Where a robot's drive axle leaves its bearing housing, a cap must hold the outer bearing in and carry a lip seal against mop water. Distances run outward from the housing's end face, on the axle's axis. The bearing's 28 mm outer ring is flush with that face, which has four M3 threads on a 39 mm circle. A 17 mm sleeve turns inside the cap at up to 110 rpm, and the bought seal is 17 x 30 x 7 mm. The wheel hub turns round the cap: its recess is 54 mm wide, begins at 2 mm and has its floor at 14 mm, and socket screw heads 3 mm high must clear that floor too. There are two drive wheels on each of 200 robots a year.

Everything here is round and must share one axis, so the cap is turned from 6061-T6 bar, with seat and bore cut in one chucking. Nothing on the cap centres it on the axle, though: its 3.4 mm holes let it sit 0.2 mm off on the M3 screws, and a lip seal on a 17 mm shaft should have no more than about 0.15 mm. So before the seal goes in, a loose ring, 17.05 mm inside and 29.95 mm outside, is slid over the sleeve into the seat, and stays there while the screws are tightened. It brings the seat within 0.1 mm of the sleeve's axis. The ring is 12 mm long, so that 5 mm stands out of the seat to pull it by, and one ring serves all the caps.

The seal's seat is 30 mm wide and 7 mm deep. Behind it a 2.5 mm floor with a 24 mm bore remains. That floor overlaps the 28 mm bearing ring by 2 mm all round, so the same wall stops the seal and keeps the bearing in.

These two depths make the cap 9.5 mm thick. With the 3 mm screw heads it reaches 12.5 mm, which leaves 1.5 mm to the turning hub. The outside is 48 mm, 3 mm clear of the recess all round. On their 39 mm circle, the 3.4 mm screw holes have 2.8 mm of metal both to the seat and to the rim.

CAD program (build123d, mm):

```python
"""Seal cap."""

import math
from build123d import *

CLEAR = {3: 3.4, 4: 4.5, 5: 5.5, 6: 6.6, 8: 9, 10: 10.6}  # clearance holes
SEAL_CAP_D, SEAL_CAP_T, SEAL_CAP_BORE, SEAL_CAP_PCD = 48, 9.5, 24, 39
UP = (Align.CENTER, Align.CENTER, Align.MIN)


def sin(degrees):
    return math.sin(math.radians(degrees))


def cos(degrees):
    return math.cos(math.radians(degrees))


def circle_of(pcd, count, start=0):
    return [(pcd / 2 * cos(start + 360 * k / count), pcd / 2 * sin(start + 360 * k / count)) for k in range(count)]


SEAL_OD = 30  # the seal's outer diameter, and its seat's
SEAL_W = 7  # width

with BuildPart() as cap:
    Cylinder(SEAL_CAP_D / 2, SEAL_CAP_T, align=UP)
    with Locations((0, 0, SEAL_CAP_T)):
        CounterBoreHole(SEAL_CAP_BORE / 2, SEAL_OD / 2, SEAL_W)  # a loose ring in this seat centres the cap on the sleeve as it is screwed down
    chamfer(cap.edges().group_by(Axis.Z)[-1], 0.5)
    with Locations(circle_of(SEAL_CAP_PCD, 4, 45)):
        Hole(CLEAR[3] / 2)

result = cap.part
```
